The user winds a trailer jack up and down with this part. It turns in two bushings of 12.9 mm bore, set across an upright tube 54 mm in diameter. Measured from the tube's axis, each bushing runs from 21.8 to 28.8 mm, one in front and one behind. A bevel gear between them is driven by a 4 mm cross pin, 19.5 mm in front of the axis. At the outer end a grip 96 mm long and 32 mm thick spins freely, held by push-on fasteners for 12.7 mm rod, which sit in recesses 7 mm deep in its ends. Winding takes up to 14 N·m, for which the hand should give no more than 100 N, and a user may push with 200 N against an end stop. With its grip the crank must stay within 200 mm of its turning axis, to clear the road when stowed. It is used outdoors, and 60,000 are made a year.

14 N·m at 100 N needs a radius of at least 140 mm, and the road allows 184 mm to the grip's centre. I take 161 mm, which brings the hand force down to about 87 N.

The crank is a single piece of cold-drawn S355 rod, 12.7 mm thick, which fits both the bushings and the push-on fasteners as drawn. It is cut, chamfered, bent twice through 90 degrees and drilled, then zinc plated. Both bends have a 17 mm centre-line radius.

The tail ends 1 mm beyond the rear bushing. The arm runs 68 mm in front of the tube's axis, which leaves about 35 mm of air to the tube. After the second bend, 90 mm of straight rod carries the grip.

At 200 N the torque is 32 N·m. The gear's pin then takes 2.5 kN at each side of the rod, or about 200 MPa in shear, so a hardened pin is needed.

The model, in CadQuery:

```python
"""Crank. The origin is the middle of the tail's end face, 29.8 mm behind the tube's axis; z points to the front along the turning axis, and the arm runs toward -y."""

import cadquery as cq

PLAY = 0.1
CROSS_PIN = (4, 20)
ROD_D = 12.7
ROD_CHAMFER = 0.8
TUBE_R = 27
TUBE_T = 2.5
BORE_R = TUBE_R - TUBE_T  # sized in the rolls to 0.3 on the diameter, with the seam scarfed
FLAT_DEPTH = 1.2
BUSH_L = 7
BUSH_FLANGE_T = 1.5
BUSH_Y = BORE_R - FLAT_DEPTH - BUSH_FLANGE_T
CRANK_R, CRANK_BEND, ARM_Y, CRANK_END = 161, 17, 68, 175
CRANK_TAIL = BUSH_Y + BUSH_L + 1
CRANK_GEAR_BACK = BUSH_Y - PLAY
PIN_SUNK = 2.2
CRANK_HOLE_AT = CRANK_TAIL + CRANK_GEAR_BACK - PIN_SUNK

crank_path = (
    cq.Workplane("YZ")
    .moveTo(0, 0)
    .lineTo(0, CRANK_TAIL + ARM_Y - CRANK_BEND)
    .tangentArcPoint((-CRANK_BEND, CRANK_BEND))
    .line(-(CRANK_R - 2 * CRANK_BEND), 0)
    .tangentArcPoint((-CRANK_BEND, CRANK_BEND))
    .line(0, CRANK_END - ARM_Y - CRANK_BEND)
)

crank = (
    cq.Workplane("XY")
    .circle(ROD_D / 2)
    .sweep(crank_path)
    .faces("<Z or >Z")
    .edges()
    .chamfer(ROD_CHAMFER)
)

cross_hole = (
    cq.Workplane("XZ", origin=(0, 0, CRANK_HOLE_AT))
    .circle(CROSS_PIN[0] / 2)
    .extrude(ROD_D, both=True)
)

result = crank.cut(cross_hole)
```
